This member closes one end of the frame of a three-pole indoor disconnector and holds the bearing beside the operating lever. Measure lengths from the frame's middle and heights from the cubicle's mounting face.

- Two steel cross rails end on its inner face, centred 175 mm either side of the middle. Each is 90 mm wide and covers heights 30 to 70 mm.
- M16 cubicle bolts stand at the same 175 mm, 35 mm outside the inner face.
- The shaft lies 98 mm to one side, 38 mm up. Its bush, 39 mm outside, passes through the member into a housing 62 mm across on the outer face. Three M4 screws on a 51 mm circle hold the housing, one level with the shaft and away from the middle.
- An M8 earthing screw sits 118 mm from the shaft, past the middle, at shaft height.
- The lever turns 85 mm outside the inner face.

The bearing pushes with up to 1.3 kN. The switch weighs about 170 kg. We need 300 a year.

The cubicle bolts lie 35 mm outside the plane where the rails end, so an angle with its foot pointing outward joins both. I saw it from hot-rolled 70 x 70 x 6 mm S235 angle, mill the holes and weld on the rails.

The upright leg reaches the rails' tops at 70 mm. A length of 440 mm ends level with their outer edges, at 175 + 45 mm from the middle. The foot stops 15 mm short of the lever.

The slots are 18 x 28 mm, long along the member, so an M16 bolt may stand 6 mm off either way.

The bearing housing's rim comes down to 7 mm above the mounting face, only 1 mm over the foot. There the angle's 8 mm inner radius would hold it off the wall, so a 63 mm spot face cuts that radius away. The 39.2 mm hole lets the bush through with play, so the housing's three M4 screws bring the bearing's push into the wall. At 1.3 kN, shared evenly and with no help from friction under the housing, their threads press on the wall with 1300 / (3 x 4 x 6) = 18 MPa, far below the 235 MPa at which S235 yields. The M4 and M8 threads go straight through the wall.

The model, in build123d:

```python
"""Drive end member."""

from build123d import *

frame_length = 440
angle_leg, angle_wall, angle_root, angle_corner = 70, 6, 8, 8  # hot-rolled angle 70 x 70 x 6
slot_width, slot_length, slot_offset = 18, 28, 35  # for M16 bolts at 350 x 880
post_x = 175
shaft_x = -98
shaft_height = 38
housing_d = 62
housing_circle = 51
housing_screw_start = 60
housing_thread = 4
bush_hole = 39.2
spot_face_d = housing_d + 1
stop_pitch = 76
stop_offset = 36
stop_thread = 8
bond_thread = 8
bond_x = 20
clear = {4: 4.5, 6: 6.6, 8: 9, 10: 11, 12: 13.5, 16: 17.5}
ON = (Align.CENTER, Align.CENTER, Align.MIN)
SIDES = (-1, 1)
side = 1

with BuildPart() as member:
    with BuildSketch(Plane.YZ) as section:
        corners = [(0, 0), (angle_leg, 0), (angle_leg, angle_wall), (angle_wall, angle_wall), (angle_wall, angle_leg), (0, angle_leg)]
        Polygon(*[(side * y, z) for y, z in corners][::side], align=None)
        fillet(section.vertices().sort_by_distance((side * angle_wall, angle_wall))[0], angle_root)
    extrude(amount=frame_length / 2, both=True)
    fillet(member.edges().filter_by(Axis.Y).group_by(Axis.Z)[-1], angle_corner)
    with BuildSketch():
        with Locations(*[(end * post_x, side * slot_offset) for end in SIDES]):
            SlotOverall(slot_length, slot_width)
        if side < 0:
            with Locations((shaft_x, -stop_offset)), GridLocations(stop_pitch, 0, 2, 1):
                Circle(clear[stop_thread] / 2)  # not cut here: only the frame's other end member has these two holes
    extrude(amount=angle_wall, mode=Mode.SUBTRACT)
    with Locations(Plane((shaft_x, side * angle_wall, shaft_height), (1, 0, 0), (0, side, 0))):
        Cylinder(spot_face_d / 2, angle_root, align=ON, mode=Mode.SUBTRACT)  # spot face for the bearing
        Hole(bush_hole / 2, angle_wall)
        with PolarLocations(housing_circle / 2, 3, housing_screw_start):
            Hole(housing_thread / 2, angle_wall)
        if side > 0:
            with Locations((bond_x - shaft_x, 0)):
                Hole(bond_thread / 2, angle_wall)

result = member.part
```
